Inside a brightly coloured, slightly translucent game controller, a sensor may see only what comes through the lens at the front. This part joins lens and sensor and holds their aim. Distances run backward from the inside of the housing's front wall, in mm.
- The lens is 17.0 across with a rim 1.6 thick, and has a focal length of 61. Its clear opening is 16.
- The sensor must see 80 or less of a screen 2 m away.
- The sensor is 5.0 across, its nose at 62.3, its 5.8 collar starting at 69.9. It is soldered to a board and needs a little play.
- Both housing halves have vee ribs, 1.3 thick: one with its front face at 26.8, for a round of 15.3; one at 62.0, for a round of 7.8.
- The front 10 of the room is 19.6 across.
- No play in the housing, no glue. 300,000 a year.

Stray light through the housing is the enemy, so the tube is black ABS, injection moulded as one closed cone. It tapers from 19 across at the mouth to 11 at the rear, with a wall of about 1.4. The taper follows the converging light and lets a single long core draw out through the mouth.

The lens presses into a seat of 16.92, 0.08 under its rim, against a shoulder. The aperture is 60 behind that shoulder and 1.8 across: 1.8 x 2000/61.7 = 58 mm at 2 m, about 70 with blur. It opens toward the lens, so its edge is thin.

Behind the aperture a neck, 8 across and 8 long, covers the sensor with 0.1 to 0.2 a side. The rear vees squeeze this neck by 0.1 a side, and the front vees squeeze the cone where it is 15.5 across. Two grips 35 apart fix the aim. The step behind the cone stops it sliding back.

CAD program (CadQuery, mm):

```python
"""Light tunnel. A black cone from the lens, which is pressed into its mouth, back to the aperture at z = 0, which lies 61.7 behind the inside of the housing's front wall. The lens is toward +z, the neck over the sensor toward -z."""

import cadquery as cq

PLAY = 0.1
MUZZLE_BORE = 16
LENS_D = 17
LENS_RIM = 1.6
LENS_GRIP = 0.08
APERTURE = 1.8
TUNNEL_LONG = 60
TUNNEL_MOUTH = 19
TUNNEL_REAR = 11
TUNNEL_NECK = 8
TUNNEL_WALL = 1.3
NECK_LONG = 8
DIODE_D = 5

rear, neck, socket, seat, end = TUNNEL_REAR / 2, TUNNEL_NECK / 2, DIODE_D / 2 + 2 * PLAY, (LENS_D - LENS_GRIP) / 2, TUNNEL_LONG + LENS_RIM
tunnel = (
    cq.Workplane("XZ")
    .polyline([
        (APERTURE / 2, 0), (socket - 0.1, 0), (socket, -NECK_LONG), (neck - 0.1, -NECK_LONG), (neck, 0), (rear, 0), (TUNNEL_MOUTH / 2, end), (seat + 0.2, end), (seat, end - 0.3),
        (seat, TUNNEL_LONG), (MUZZLE_BORE / 2, TUNNEL_LONG), (rear - TUNNEL_WALL, TUNNEL_WALL), (APERTURE / 2 + 0.5, TUNNEL_WALL),
    ])
    .close()
    .revolve(360, (0, 0, 0), (0, 1, 0))
)

result = tunnel
```
